A link in a toy's leg rocks about a fixed point on a plate, and this part is what it turns on. The link's eye has a 6.5 mm bore and is 3.6 mm thick. It lies against a round post on the plate, whose flat end has a hole on its axis: 3.7 mm wide, narrowed to 3.52 mm by three crushable ribs that lie between 3.5 and 5.3 mm deep. The hole runs on past the ribs, and a second such pin comes in from the far side, so each has 8 mm of depth. When a child holds the foot, the link pulls sideways with about 43 N. The child fits the part by hand, without tools, and must be able to pull it out again. It may stand up to 15 mm out from the post, because two of the pins face the gearbox's wall. Eight go into every kit, or 800,000 a year.

A plain 3.6 mm shank, 6.5 mm long, reaches past the ribs and is held by them. Above it a 6.3 mm shoulder seats on the post and carries the link with 0.2 mm of play. The shoulder is 4 mm long for the 3.6 mm eye, so the link stays free however hard the pin is pushed. An 8 mm head keeps the link on.

The load acts 2 mm above the seat, so the shank's root sees 43 × 2 / 4.6 = 19 MPa. That is under half the yield of clear ABS.

Small fingers need something to push and pull, so a flat tab 7.2 mm wide stands 7 mm above the head. Its top corners are well rounded.

A solid head and shoulder would be a thick lump that sinks as it cools. I core them out on both sides of the tab, which leaves a wall of 1 mm round the shoulder. The injection mould opens along the pin's axis and parts at the underside of the head, where the pin is widest. The hollow opens the same way, so it needs no slide.

The model, in CadQuery:

```python
"""Pivot pin."""

import math
import cadquery as cq

PLAY = 0.2  # running fits, taken off the shaft
LEAD_IN = 0.3
DRAFT = 1
SLOPE = math.tan(math.radians(DRAFT))
EYE_T = 3.6
LINK_EDGE = 0.4
PIVOT_EYE_BORE = 6.5
PEG_D = 3.6
PIVOT_SHANK_L = 6.5
PIN_HEAD_D, PIN_HEAD_H, PIN_WALL = 8, 2.2, 1
TAB_W, TAB_T, TAB_H, TAB_R = 7.2, 1.8, 7, 2.6


def post(d, height, slope=SLOPE):
    """A round boss or core that stands on z = 0 and narrows with the draft."""
    return cq.Workplane(obj=cq.Solid.makeCone(d / 2, d / 2 - height * slope, height))


def peg(d, length):
    """A parallel peg on z = 0 with a lead-in at its tip."""
    return cq.Workplane("XY").circle(d / 2).extrude(length).faces(">Z").edges().chamfer(LEAD_IN)


def drafted_block(x, y, z, draft=DRAFT):
    """A block between the given limits, which narrows from its lower z upward."""
    return (
        cq.Workplane("XY", origin=(sum(x) / 2, sum(y) / 2, z[0]))
        .rect(abs(x[1] - x[0]), abs(y[1] - y[0]))
        .extrude(z[1] - z[0], taper=draft)
    )


PIVOT_SHOULDER_L = EYE_T + 2 * PLAY


def tab_wedge(head_top):
    """The drafted slice in which a pin's tab lies."""
    half = TAB_T / 2 + head_top * SLOPE
    return drafted_block((-TAB_W, TAB_W), (-half, half), (0, head_top + TAB_H + 1))


def pin_hollow(eye_bore, shoulder_l):
    """Cores out head and shoulder on both sides of the tab."""
    head_top = shoulder_l + PIN_HEAD_H
    return (
        post(eye_bore - PLAY - 2 * PIN_WALL, head_top - 2 * PIN_WALL)
        .rotate((0, 0, 0), (1, 0, 0), 180)
        .translate((0, 0, head_top))
        .cut(tab_wedge(head_top))
    )


eye_bore = PIVOT_EYE_BORE
shoulder_l = PIVOT_SHOULDER_L
shank_l = PIVOT_SHANK_L

head_top = shoulder_l + PIN_HEAD_H
tip = head_top + TAB_H
tab = (
    cq.Workplane("XZ")
    .polyline([
        (-TAB_W / 2, shoulder_l),
        (TAB_W / 2, shoulder_l),
        (TAB_W / 2 - TAB_H * SLOPE, tip),
        (-TAB_W / 2 + TAB_H * SLOPE, tip),
    ])
    .close()
    .extrude(TAB_T, both=True)
    .edges("|Y and >Z")
    .fillet(TAB_R)
    .intersect(tab_wedge(head_top))
    .edges()
    .filter(lambda e: e.Center().z > shoulder_l + 1 and abs(e.Center().y) > TAB_T / 4)
    .fillet(LINK_EDGE)
)
head = (
    post(PIN_HEAD_D, PIN_HEAD_H)
    .faces(">Z")
    .edges()
    .fillet(PIN_HEAD_H / 2)
    .translate((0, 0, shoulder_l))
)
pin = (
    cq.Workplane("XY")
    .circle((eye_bore - PLAY) / 2)
    .extrude(shoulder_l)
    .union(head)
    .union(peg(PEG_D, shank_l).rotate((0, 0, 0), (1, 0, 0), 180))
    .cut(pin_hollow(eye_bore, shoulder_l))
    .union(tab)
)

result = pin
```
